Carries the detector's colour filters across its light path; users pull the whole slide out to change the set.

- At least five filters, 25 mm across and 4 mm thick, replaceable one by one, plus one open place.
- Datum: optical axis, slide in mid position; x outwards.
- Channel: 34.15 wide, 8.4 high, closed at x = -189, with 6.5 mm radii in the two closed corners. Light passes a 16 mm bore.
- Drive: module 1 pinion, 24 teeth, at x = 42, y = 28. It must push the slide out until fingers can grip it beyond the hood, whose outer face is at x = 231.
- The entry funnel has a key at the lower edge on the -y side. It reaches 2.1 mm into a 34 mm wide slide and 1.4 mm up.
- Inserted by hand under 10 N, in the dark, unlubricated.
- 400 a year.

The slide is a bar of 6061, 236 x 34 x 8 mm, milled and then hard anodised black for dry sliding. Seven places at 28 mm pitch give six filters and one open, with 2.9 mm of metal between seats.

Each seat is 25.1 mm wide on a 2 mm ledge with a 22 mm opening, wider than the 16 mm light bore. An M3 set screw from the -y edge holds each filter, so one can be changed alone.

Rack teeth run along nearly the whole +y edge. The pinion therefore keeps hold until the slide is 141 mm out. The 16 mm finger hole, at x = 118, then stands at 259, which is 28 mm beyond the hood.

The inner end is chamfered 5.5 mm at the sides and 2 mm above and below, to find the channel. A rebate 2.5 x 1.8 mm along the lower -y edge clears the key by 0.4 mm. Turned any other way, the slide meets the key with an edge that has no rebate, and stops.

The channel's 6.5 mm corner radii set the size of the side chamfers. In its innermost place the slide's end stands 1 mm from the channel's end, so the chamfers stop 6.5 mm from it, where the radii end too. Chamfers of 4 mm would stop 5 mm from it, where the radius narrows the channel by 0.175 mm on the -y side; the whole play is 0.15 mm, and the slide would wedge. At 5.5 mm the teeth that push the slide out stay whole.

CAD program (CadQuery, mm):

```python
"""Emission slide."""

import math
import cadquery as cq

SLIDE_W = 34
SLIDE_T = 8
FILTER_D, FILTER_PITCH, FILTERS, SLIDE_ENDS = 25, 28, 7, (-104, 132)
SLIDE_NOSE, SLIDE_KEY = (5.5, 2), (2.5, 1.8)  # lead-in at the sides, clear of the channel's corner radii, and above and below; rebate that keys the slide
SLIDE_TRAVEL = FILTER_PITCH * (FILTERS - 1) / 2
MODULE = 1
TEETH = 24
BACKLASH = 0.15
PINION_R = MODULE * TEETH / 2
SLIDE_PINION = (42, SLIDE_W / 2 - MODULE + PINION_R)
SLIDE_GAPS = range(-46, 29)
LEDGE = 2
FINGER_HOLE = 16

SLIDE_SEATS = [(FILTER_PITCH * k - SLIDE_TRAVEL, 0) for k in range(FILTERS)]


def rack(pinion, gaps, height):
    """The gaps between the rack teeth, to be cut from the slide's edge that faces the pinion."""
    side, half = math.copysign(1, pinion[1]), math.pi * MODULE / 4 + BACKLASH / 2
    slope = math.tan(math.radians(20))
    points = [
        (s * (half + h * slope), pinion[1] - side * (PINION_R - h))
        for s, h in ((-1, 1.2), (-1, -1.25), (1, -1.25), (1, 1.2))
    ]
    gap = cq.Workplane("XY").polyline(points).close().extrude(height).val()
    return (
        cq.Workplane("XY")
        .pushPoints([(pinion[0] + k * math.pi * MODULE, 0) for k in gaps])
        .eachpoint(lambda loc: gap.moved(loc))
    )


length = SLIDE_ENDS[1] - SLIDE_ENDS[0]
corner = (SLIDE_ENDS[0], -SLIDE_W / 2, 0)
blank = cq.Workplane("XY", origin=corner).box(length, SLIDE_W, SLIDE_T, centered=False)

slide = (
    blank.edges("|Z and <X").chamfer(SLIDE_NOSE[0])
    .intersect(blank.edges("|Y and <X").chamfer(SLIDE_NOSE[1]))
)
slide = slide.cut(
    cq.Workplane("XY", origin=corner).box(length, SLIDE_KEY[0], SLIDE_KEY[1], centered=False)
)
slide = slide.cut(
    cq.Workplane("XY", origin=(0, 0, LEDGE))
    .pushPoints(SLIDE_SEATS).circle(FILTER_D / 2 + 0.05).extrude(SLIDE_T)
)
slide = slide.cut(
    cq.Workplane("XY").pushPoints(SLIDE_SEATS).circle((FILTER_D - 3) / 2).extrude(SLIDE_T)
)
slide = slide.cut(
    cq.Workplane("XY").center(SLIDE_ENDS[1] - 14, 0).circle(FINGER_HOLE / 2).extrude(SLIDE_T)
)
slide = slide.cut(
    cq.Workplane("XZ", origin=(0, 0.5 - SLIDE_W / 2, LEDGE + 2))
    .pushPoints(SLIDE_SEATS).circle(3 / 2).extrude(5, both=True)
)
slide = slide.cut(rack(SLIDE_PINION, SLIDE_GAPS, SLIDE_T))

result = slide
```
